Each outer wing of a hire drone slides its own tube into the centre section and must then be locked by one screw. This part stands out of the centre section and gives that screw its thread.

Datum: the joint plane between wing and centre section, and the part's own mid-height. The centre section ends in a 4 mm plywood rib whose inner face is 4.05 mm inboard of the plane; a battery begins 8 mm further in. The wing brings a 4 mm rib slotted 14.2 x 8.14 mm, then a pocket 14.6 mm wide and 8.3 mm high, ending 45 mm outboard. An M5 x 25 screw comes down into it 36 mm outboard of the plane, its head seated 22 mm above mid-height.

Hirers will lift the whole aircraft by one wing, which pulls 85 N outward. The screw is undone often, in dust. We need 300 a year.

The thread is the part that wears in hire use, so it sets the thickness. The screw's tip ends 3 mm below mid-height. A plate 7.94 mm thick therefore gives it 7 mm of engagement. I use 7075-T6 aluminium, laser cut, tapped M5 and tumbled.

The tongue is 14 mm wide, which leaves 0.1 mm each side in the wing's rib and 0.3 mm in the pocket, and its outer corners are rounded by 3 mm to lead in. It ends 44 mm outboard of the joint plane.

It goes through the rib from inside. A head 26 mm wide and about 5 mm deep stays behind, so the pull presses on wood and does not rely on glue alone: 85 N over about 94 mm² is 0.9 MPa. The head leaves about 3 mm to the battery.

The model, in CadQuery:

```python
"""Lock tongue. y runs outboard from the aircraft's centreline, so the joint plane is at y = 350; z = 0 is mid-height."""

import cadquery as cq

THICK = 4
JOINT_Y = 350
JOINT_RIB_Y = JOINT_Y - 0.05 - THICK / 2
LOCK_Y = 386
LOCK_TONGUE = (14, 7.94)

SPAR_END = JOINT_RIB_Y - THICK / 2

head = cq.Workplane("XY", origin=(0, SPAR_END - 5, 0)).box(
    LOCK_TONGUE[0] + 12, 5 - 0.05, LOCK_TONGUE[1], centered=(True, False, True)
)

tongue = (
    cq.Workplane("XY", origin=(0, SPAR_END - 4, 0))
    .box(LOCK_TONGUE[0], LOCK_Y + 8 - (SPAR_END - 4), LOCK_TONGUE[1], centered=(True, False, True))
    .edges("|Z and >Y")
    .fillet(3)
    .union(head)
    .faces(">Z")
    .workplane(origin=(0, LOCK_Y, 0))
    .hole(5)
)

result = tongue
```
